A walking robot's foot rolls sideways by 30° each way about a fore-and-aft axis, and this part carries that axis on the foot. With the point where the roll and pitch axes cross as datum, the sole's upper face is 25.5 mm below, and M2 screws come up through it 6 mm either side, at 14 ahead and 9 behind. The roll servo's hub has its face 18 mm behind, with four M2 threads on a 14 mm circle. A bearing hub has its face 21 mm ahead, with the same four and two more at 45° toward the sole. Between them sits a servo 30 mm wide that reaches 13 below the axes. The rear hub drives with 2.5 N m, or 3.4 stalled; the front one turns freely. The foot carries 29 N. 2,000 a year are wanted.

The torque enters at the rear only and has to reach the sole through the base, so twist decides the thickness. With a base 25 mm wide and 2 mm thick, 3T/(bt²) = 3 x 2500/(25 x 4) = 75 MPa while moving. Sheet of 1.5 mm would see 133, above the roughly 110 MPa shear yield of 5052-H32. A stall decides the width. At 22 mm, which is enough for the cheeks' screws, it would give 116 MPa, and the surface would yield at once, however soon the stall is cut short. So the base and its cheeks are 25 mm wide, which gives 3 x 3400/(25 x 4) = 102 MPa.

The shape is a plain U, laser-cut and bent twice. The rear cheek lies in front of its hub, so those screws go in from inside. The front cheek lies ahead of the bearing hub and takes six screws from outside.

At 30° of roll the servo's corner comes down to 15 sin 30° + 13 cos 30° = 18.8 mm. The base's inside is at 23.5, which leaves room for clinch nuts 1.5 high in its four holes. Those are 4.29 mm, the middle of the 4.25 to 4.33 that the nuts ask for; a hole of 4.2 would be less than their shank of up to 4.22.

The part in CadQuery (millimetres):

```python
"""Ankle fork. Drawn base up, from the point where the axes cross; y runs backward."""

import math
import cadquery as cq

T, FORK_T = 1.5, 2  # the sole; this fork, whose base twists under the roll servo's whole torque
M2_CLEAR = 2.2
CLINCH_D = 4.29  # the middle of 4.25 to 4.33, for M2 clinch nuts
HORN_CIRCLE = 14
CHEEK_R, CHEEK_HOLE = 12.5, 8  # the first is also half the base's width, which a stall's twist decides
ANKLE_Z = 27
FORK_FRONT, FORK_REAR = 21, 16
ANKLE_SCREWS = (45, 135)
SOLE_SCREWS = [(x, y) for x in (-6, 6) for y in (-14, 9)]


def horn_points(x=0, y=0):
    r = HORN_CIRCLE / 2
    return [(x + r, y), (x, y + r), (x - r, y), (x, y - r)]


def polar(radius, degrees):
    return radius * math.cos(math.radians(degrees)), radius * math.sin(math.radians(degrees))


def ankle_points():
    return [polar(HORN_CIRCLE / 2, angle) for angle in ANKLE_SCREWS]


def roll_fork(depth, radius, fore, aft):
    """A U about the y axis: its base's outside `depth` above it, its cheeks at -fore and aft."""
    length = fore + aft + 2 * FORK_T
    rear = cq.Workplane("XZ", origin=(0, aft + FORK_T, 0))
    inside = (
        cq.Workplane("XY", origin=(0, -fore, -2 * radius))
        .box(4 * radius, fore + aft, depth - FORK_T + 2 * radius, centered=(True, False, False))
        .faces(">Z")
        .edges("|X")
        .fillet(FORK_T)
    )
    return (
        rear.moveTo(-radius, 0)
        .threePointArc((0, -radius), (radius, 0))
        .lineTo(radius, depth)
        .lineTo(-radius, depth)
        .close()
        .extrude(length)
        .faces(">Z")
        .edges("|X")
        .fillet(2 * FORK_T)
        .cut(inside)
        # Four screws on the horn's circle, and a way through to its centre screw.
        .copyWorkplane(cq.Workplane("XZ", origin=(0, aft + FORK_T, 0)))
        .pushPoints(horn_points())
        .circle(M2_CLEAR / 2)
        .cutBlind(length)
        .copyWorkplane(cq.Workplane("XZ", origin=(0, aft + FORK_T, 0)))
        .circle(CHEEK_HOLE / 2)
        .cutBlind(length)
    )


fork = (
    roll_fork(ANKLE_Z - T, CHEEK_R, FORK_FRONT, FORK_REAR)
    .copyWorkplane(cq.Workplane("XY", origin=(0, 0, ANKLE_Z - T - FORK_T)))
    .pushPoints(SOLE_SCREWS)
    .circle(CLINCH_D / 2)
    .cutBlind(FORK_T)
    .copyWorkplane(cq.Workplane("XZ", origin=(0, -FORK_FRONT, 0)))
    .pushPoints([*ankle_points(), (-6, 17)])  # the last takes no screw
    .circle(M2_CLEAR / 2)
    .cutBlind(FORK_T)
)

result = fork
```
